The floating bearing at the rear of a servo motor, 40 mm outside and 12 mm wide, needs a seat that keeps its size from 20 to 105 °C inside a cast aluminium hub bored to 45 mm. With z = 0 at the hub's floor and its mouth at z = 17.5 mm, a 39 mm wave spring fills the first 4 mm and presses the bearing with 100 N, and the bearing lies from z = 4 to 16. Its outer ring carries 306 N radially, must slide about 0.13 mm as the motor warms, and must not creep round; 10,000 are needed a year.

Steel grows at the bearing's own rate, so a steel sleeve keeps the fit that bare aluminium would lose. S355 tube needs little turning.

The outside is 45.08 mm. At 105 °C the hub opens about 0.04 mm more than the sleeve, and half of the 0.08 mm grip remains. The sleeve is shrunk in with stock in its bore, then fine-bored to 40 mm in place, because the hub's grip would otherwise close a finished bore.

It fills the hub's full 17.5 mm, so spring and bearing run in the same bore. A groove 2 mm wide and 1.2 mm deep lies at z = 10, the middle of the bearing. A 1.5 mm O-ring there is squeezed by 20%: it resists creep, yet gives enough for the small axial slide. Under the groove 1.34 mm of wall is left. Chamfers of 0.5 mm lead the sleeve into the hub and the bearing into the sleeve.

CAD program (CadQuery, mm):

```python
"""Rear liner."""

import cadquery as cq

BRACKET_AT = 148
REAR_BEARING_AT = 145
LEAD = 0.5
GLAND_W = 2
REAR_BEARING = (17, 40, 12)  # 6203
REAR_LINER_D = 45
LINER_FIT = 0.08
CREEP_GROOVE_H = 1.2
REGISTER_H = 4.5
REAR_HUB_FRONT = -REGISTER_H
SPRING_GAP = 4


def half_section(points):
    """A profile of (radius, z), to be revolved about Z."""
    return cq.Workplane("XZ").polyline(points).close()


SEAT_FLOOR = REAR_BEARING_AT + REAR_BEARING[2] + SPRING_GAP - BRACKET_AT
REAR_LINER = (REAR_BEARING[1], REAR_LINER_D + LINER_FIT, SEAT_FLOOR - REAR_HUB_FRONT)
CREEP_AT = SPRING_GAP + REAR_BEARING[2] / 2


def liner_profile(bore, outside, length):
    """Bore and outside from the mouth down; z = 0 stands on the seat's floor."""
    return [(bore / 2 + LEAD, length), (bore / 2, length - LEAD), (bore / 2, 0)], [(outside / 2, length), (outside / 2, LEAD), (outside / 2 - LEAD, 0)]


bore, outside = liner_profile(*REAR_LINER)
creep_groove = (
    cq.Workplane("XY", origin=(0, 0, CREEP_AT))
    .circle(REAR_BEARING[1] / 2 + CREEP_GROOVE_H)
    .extrude(GLAND_W / 2, both=True)
)
liner = (
    half_section([*bore, *outside[::-1]])
    .revolve(360, (0, 0, 0), (0, 1, 0))
    .cut(creep_groove)
)

result = liner
```
